The stem carries and turns the disc of a DN50 butterfly valve. Heights are from the pipe's centre line.

It is pushed in from the top, through everything that it runs in:
- a bush with 12 mm bore from 110 to 125 mm, with a 2.5 mm thick O-ring under it in a 16 mm bore;
- a 12 mm bush, 15 mm long, starting 32.5 mm above the centre line;
- the rubber seat's 11.4 mm holes, from 24.5 to 31 mm above and below, which grip it;
- the disc's 12 mm bore, between 25.3 mm above and below;
- a second 15 mm bush, from 32.5 to 47.5 mm below, where the body's bore ends.

A 5 mm pin, 8 mm above the centre line, fixes it to the disc. On top, a gearbox shaft has a 9 mm square socket, 13 mm deep, whose mouth is at 128 mm.

Water at 16 bar loads each lower bush with 1.7 kN. The air drive gives 45 Nm at 6 bar, and 64 Nm if its regulator is turned up to the full 8.5 bar. If the disc jams, a hand's 200 N on the handwheel, 102 mm from its centre, gives about 170 Nm through a 28:1 worm drive of some 30% efficiency. The stem may get wet, at up to 110 °C. Quantity: 2,000 a year.

Torque sets the material, because the 9 mm square is the weakest section. At 45 Nm it sees 45,000 / (0.208 × 8.96³) = 301 MPa in shear. Stainless 420, hardened and tempered to yield at 600 MPa, stands about 345 MPa in shear and resists the water too. The margin is small, so a jammed disc must not be forced. The handwheel can do just that: at 170 Nm the square would see 1,140 MPa and twist off. It yields at 345 × 0.208 × 8.96³ = 52,000 Nmm, or 52 Nm, so the stem alone does not stand the handwheel, and the 9 mm socket leaves no room for a thicker square. The handwheel's designer is therefore asked for a hub that slips at 3.5 Nm, give or take 10%. At its lowest that gives 3.15 × 28 × 0.3 = 26 Nm at the stem, enough for the 24 Nm that the disc needs, and at its highest 3.85 × 28 × 0.42 = 45 Nm, even if the worm drive reaches 42%. Until the handwheel has that hub, the square does not stand a hand's full force. Nor does the square stand the air drive at 8.5 bar, whose 45 × 8.5 / 6 = 64 Nm would also make it yield if the disc jams. The regulator must be set to 6 bar and locked there.

The stem is turned from bar to 11.96 mm over its whole length, so it slides through every bush from the top. The bush above the waterway then bears 1,700 / (12 × 15) = 9.4 MPa. The one below holds only 12 mm of the full diameter, over the foot's cone, and bears 1,700 / (12 × 12) = 11.8 MPa. Between disc and bush the stem bends under 1,700 × 14.7 = 25,000 Nmm, or about 150 MPa.

The foot has a 2 mm long cone that starts at 10.56 mm. The O-ring closes to 16 - 2 × 2.5 = 11 mm, so the cone enters it without cutting. The pin hole passes the O-ring too, and sharp mouths could cut the rubber, so they are rounded by 0.5 mm all the way round. The model draws this round in fine steps; on the stem it is smooth. The stem stops 1 mm above the floor of its bore, and the square 1 mm short of the socket's.

The model, in OpenSCAD:

```openscad
// Stem.

$fn = 96;
eps = 0.01;

PIPE_Z = 66;
VALVE_TOP_Z = 194;
PLAY = 0.04;   // comes off a running shaft
TIGHT = 0.03;  // off the hole for a pin of stock size
STEM_LEAD = [0.7, 2];
NECK_TOP = VALVE_TOP_Z - PIPE_Z;
LOWER_BUSH_Z = -47.5;
STEM_D = 12;
STEM_FOOT = LOWER_BUSH_Z + 1;
STEM_SQUARE = 9;  // ISO 5211 square
STEM_RISE = 12;
DISC_PIN_Z = 8;
DISC_PIN_D = 5;
PIN_MOUTH = 0.5;  // round on the pin hole's mouths, which pass the O-ring

// Two or four flats on a shaft.
module flats(across, start, end, sides = 4) {
    for (i = [0 : sides - 1])
        rotate(90 + i * 360 / sides)
            translate([across / 2, -20, start])
                cube([10, 40, end - start + eps]);
}

// A shaft that is pushed through an O-ring, with the cone at its foot.
module led_rod(d, start, end, cone) {
    r = d / 2;
    rotate_extrude()
        polygon([
            [0, start],
            [r - cone[0], start],
            [r, start + cone[1]],
            [r, end - 0.5],
            [r - 0.5, end],
            [0, end]
        ]);
}

module cross_hole(d) {
    translate([0, -STEM_D / 2 - eps, DISC_PIN_Z])
        rotate([-90, 0, 0])
            cylinder(d = d, h = STEM_D + 2 * eps);
}

// Its mouths are rounded along the shaft's curve: drawn in steps below 0.1 mm, made smooth.
module pin_hole() {
    hole_d = DISC_PIN_D - TIGHT;
    cross_hole(hole_d);
    for (a = [10 : 10 : 80])
        difference() {
            cross_hole(hole_d + 2 * PIN_MOUTH * (1 - cos(a)));
            cylinder(d = STEM_D - PLAY - 2 * PIN_MOUTH * (1 - sin(a)), h = 2 * DISC_PIN_Z);
        }
}

difference() {
    led_rod(STEM_D - PLAY, STEM_FOOT, NECK_TOP + STEM_RISE, STEM_LEAD);
    flats(STEM_SQUARE - PLAY, NECK_TOP, NECK_TOP + STEM_RISE);
    pin_hole();
}
```
